On each side of a combat robot's weapon, the bearing's outer end needs a cover against blows and chips; four are needed a year. Take the weapon's axis as the origin on the outer face of the bearing's plate, with x rearward, y up and z outward. The bearing's flange, 45 mm across, lies flush at z = 0 and must be kept from backing out; inside it a 33 mm hub and its screw turn, reaching z = 3.4. A frame wall 6.35 mm thick lies on the plate from x = 22 rearward; from x = 41.7 its outer face slopes in to z = 2.65 at x = 47.8. Floor and lid, at y = ±25, end in ears at z = 10.15, which from x = 43.5 slope inward by 0.68 mm per mm. Two M6 screws at x = 32.5, y = ±14 pass through sleeves 8 mm across and 9.85 mm long that stand on the plate. A wheel guard begins at x = 48.

A cover that takes blows should give before it cracks and be cheap to replace, so it is printed in PA12. It fills the space out to the lid's ears, 10.15 mm, where nothing can hook behind it. Its nose is a half round of 24.8 mm radius, and its outer edges are rounded to 3 mm to shed a blade.

Inside, a hollow 8.15 mm deep clears the turning hub and screw by 4.75 mm and leaves a 2 mm skin. The rim round it is 2.4 mm wide, but 1.6 mm at the rear, beside the frame wall. At the front it laps the bearing's flange, which stops the bearing from moving outward.

The rear part is rebated over the frame wall and stays 3.8 mm thick there. Wall and cheek together are 0.3 mm thicker than the sleeves are long. The screw heads therefore squeeze the nylon by that much and then seat on metal. The sleeve holes are 8.2 mm. The rear end slopes with the ears.

The model, in CadQuery:

```python
"""Cheek. z = 0 lies on the upright and on the bearing's flange; the origin is on the beater's axis."""

import cadquery as cq

HALF_H = 25
SIDE_Y = 92.5
EAR_END_X = 43.5
EAR_ROOT_X = 54.5
EAR_Y = 100
PLAY = 0.2
LEAD_IN = 0.5
WALL = 2.4
RIB = 1.6
UP_Y, UP_T, UP_REAR_X = 83.5, 6.35, 41.5
UP_OUT_Y = UP_Y + UP_T
BOLT_X, BOLT_Z = 32.5, 14
TONGUE_X = 22
TONGUE_T = 6.35
CHEEK_NOSE_X, CHEEK_END_X = -22.4, 47.8
CHEEK_T, CHEEK_R, CHEEK_EDGE_R = EAR_Y - UP_OUT_Y, HALF_H - PLAY, 3
SLEEVE_D = 8
SKIN = 2  # over the hollow

nose_x = CHEEK_NOSE_X + CHEEK_R
slope = (EAR_Y - SIDE_Y) / (EAR_ROOT_X - EAR_END_X)


def round_nosed(r, end_x, height):
    """A plate with a half-round nose about nose_x and a square end at end_x."""
    return (
        cq.Workplane("XY")
        .moveTo(nose_x, -r)
        .lineTo(end_x, -r)
        .lineTo(end_x, r)
        .lineTo(nose_x, r)
        .threePointArc((nose_x - r, 0), (nose_x, -r))
        .close()
        .extrude(height)
    )


cheek = (
    round_nosed(CHEEK_R, CHEEK_END_X, CHEEK_T)
    .faces(">Z")
    .edges("not >X")
    .fillet(CHEEK_EDGE_R)
)

# the rear end follows the lid's ear
ear = (
    cq.Workplane("XZ")
    .polyline([
        (EAR_END_X, CHEEK_T),
        (CHEEK_END_X, CHEEK_T - slope * (CHEEK_END_X - EAR_END_X)),
        (CHEEK_END_X, CHEEK_T),
    ])
    .close()
    .extrude(HALF_H, both=True)
)

# rebate for the frame wall
rebate = (
    cq.Workplane("XZ")
    .polyline([
        (TONGUE_X - PLAY, 0),
        (CHEEK_END_X, 0),
        (CHEEK_END_X, SIDE_Y - UP_OUT_Y + LEAD_IN),
        (UP_REAR_X + 1, TONGUE_T),
        (TONGUE_X - PLAY, TONGUE_T),
    ])
    .close()
    .extrude(HALF_H, both=True)
)

# hollow over the hub and its screw
hollow = round_nosed(CHEEK_R - WALL, TONGUE_X - PLAY - RIB, CHEEK_T - SKIN)

cheek = cheek.cut(ear).cut(rebate).cut(hollow)

# sleeve holes with chamfered mouths, bored upwards from the rebate
rebate_plane = cq.Plane(origin=(0, 0, TONGUE_T), xDir=(1, 0, 0), normal=(0, 0, -1))
cheek = (
    cheek.copyWorkplane(cq.Workplane(rebate_plane))
    .pushPoints([(BOLT_X, BOLT_Z), (BOLT_X, -BOLT_Z)])
    .cskHole(SLEEVE_D + PLAY, SLEEVE_D + PLAY + 2 * LEAD_IN, 90, depth=CHEEK_T)
)

result = cheek
```
